This piece holds a worm in mesh with its wheel inside a closed, greased drive housing. Datum: the wheel's axis, with z = 0 on the housing's pads.

The worm runs along x at y 55.1, z 20. It is 23 mm across and has a 10 x 26 x 8 bearing outside each shoulder, at x ±31. A ring 11 mm long, threaded M28x1 behind a plain nose 5 mm long and 25.6 mm across, closes the end at negative x, takes out the end float and must then be locked. The motor's coupling begins at x 46.

The wheel is 94 mm across and already in place, so the unit comes down beside it and slides in. The pads have M4 threads at (±39, 36.6 and 73.6). Two eccentric sleeves with 7 mm bodies, at (±22, 73.1), shift it by 0.3 mm to set the mesh. A 13 mm housing boss stands at (0, 83). Thrust along the worm reaches 1 kN at stall. We build 25 a year.

Both bearings must be in line, so I put them in one bore of one solid block, milled from 6061 plate. Two separate brackets would have to be aligned at every build.

The bore is 26 mm and runs in from the negative end to a shoulder at x 39, which takes thrust one way; the threaded ring takes it the other way. A cross hole for an M4 set screw locks the ring. Past the shoulder a 20 mm hole lets the shaft out.

The block is 94 x 46 x 37 mm. That leaves 3 mm of metal above the M28 thread and about 3 mm between bore and screw holes. A window of 48.5 mm radius about the wheel's axis clears the wheel by 1.5 mm and opens the bore to its teeth. A round relief at the back passes the housing's boss.

The four screw holes are 4.8 mm, so M4 screws leave room for the 0.3 mm of adjustment. The eccentrics' holes are a close 7 mm. They leave the block's thinnest walls, 1.5 mm to the bore and 1.5 mm to the back face.

The part in CadQuery (millimetres):

```python
"""Worm block."""

from math import asin, cos, degrees, pi, radians
import cadquery as cq

WORM_MODULE = 1.5
WHEEL_TEETH = 60
WORM_PITCH_D = 20
WORM_Z = 36
LEAD_ANGLE = degrees(asin(WORM_MODULE / WORM_PITCH_D))
WORM_LEAD = pi * WORM_MODULE / cos(radians(LEAD_ANGLE))
WORM_Y = (WORM_LEAD * WHEEL_TEETH / pi + WORM_PITCH_D) / 2
WORM_SHOULDER = 31
WORM_BEARING, BLOCK_BORE, PAD_Z = (10, 26, 8), 20, 16                               # 6000
BLOCK_X, BLOCK_W, BLOCK_H, BLOCK_PITCH, BLOCK_SCREW_X, BLOCK_HOLE = (-50, 44), 46, 37, 37, 39, 4.8
ECCENTRIC_AT = (22, 18)
ECCENTRIC_D = 7
BLOCK_WINDOW_R = 49
BLOCK_WINDOW_W = 54
BLOCK_RELIEF = (0, 80, 9)
FINE_PITCH = 1
WORM_PLUG_D = 28
WORM_PLUG_THREAD = 7.5
LIGHT = 0.01
TIGHT_LEAD_IN = 0.3

BLOCK_SCREWS = [(s * BLOCK_SCREW_X, WORM_Y + k * BLOCK_PITCH / 2) for s in (-1, 1) for k in (-1, 1)]
ECCENTRICS = [(s * ECCENTRIC_AT[0], WORM_Y + ECCENTRIC_AT[1]) for s in (-1, 1)]

WORM_SEAT_D, WORM_SEAT_X = WORM_BEARING[1] + LIGHT, WORM_SHOULDER + WORM_BEARING[2]
PLUG_LOCK_X = BLOCK_X[0] + 4


def block_blank():
    pads = cq.Workplane("XY", origin=(0, 0, PAD_Z))
    window = (
        pads.rect(BLOCK_WINDOW_W, 2 * BLOCK_WINDOW_R)
        .extrude(BLOCK_H)
        .edges("|Z")
        .fillet(9)
    )
    return (
        pads.center(sum(BLOCK_X) / 2, WORM_Y)
        .rect(BLOCK_X[1] - BLOCK_X[0], BLOCK_W)
        .extrude(BLOCK_H)
        .cut(pads.circle(BLOCK_WINDOW_R - 0.5).extrude(BLOCK_H))
        .cut(window)
        .cut(pads.center(*BLOCK_RELIEF[:2]).circle(BLOCK_RELIEF[2]).extrude(BLOCK_H))
    )


def worm_bore():
    """A large thread ahead of a bearing's seat, with the tap's run-out."""
    length = BLOCK_X[1] - BLOCK_X[0]
    shoulder = WORM_SEAT_X - BLOCK_X[0]
    run_out = WORM_PLUG_THREAD + 1.5 * FINE_PITCH
    thread_r, tap_r = WORM_PLUG_D / 2, (WORM_PLUG_D - FINE_PITCH) / 2
    seat_r, bore_r = WORM_SEAT_D / 2, BLOCK_BORE / 2
    return (
        cq.Workplane("XY", origin=(BLOCK_X[0], WORM_Y, WORM_Z))
        .polyline([
            (0, 0),
            (0, thread_r),
            (WORM_PLUG_THREAD, thread_r),
            (WORM_PLUG_THREAD, tap_r),
            (run_out, tap_r),
            (run_out, seat_r + TIGHT_LEAD_IN),
            (run_out + TIGHT_LEAD_IN, seat_r),
            (shoulder, seat_r),
            (shoulder, bore_r),
            (length, bore_r),
            (length, 0),
        ])
        .close()
        .revolve(360, (0, 0, 0), (1, 0, 0))
    )


def make_worm_block():
    """One bore holds both of the worm's bearings, between a shoulder and the threaded ring; built about the wheel's axis, with the housing's pads at z = 16."""
    plug_lock = (
        cq.Workplane("XZ", origin=(PLUG_LOCK_X, WORM_Y, WORM_Z))
        .circle(4 / 2)
        .extrude(-BLOCK_W / 2)
    )
    top = cq.Workplane("XY", origin=(0, 0, PAD_Z + BLOCK_H))
    return (
        block_blank()
        .cut(worm_bore())
        .cut(plug_lock)
        .copyWorkplane(top)
        .pushPoints(BLOCK_SCREWS)
        .hole(BLOCK_HOLE)
        .copyWorkplane(top)
        .pushPoints(ECCENTRICS)
        .cskHole(ECCENTRIC_D, ECCENTRIC_D + 2 * TIGHT_LEAD_IN, 90)
    )


result = make_worm_block()
```
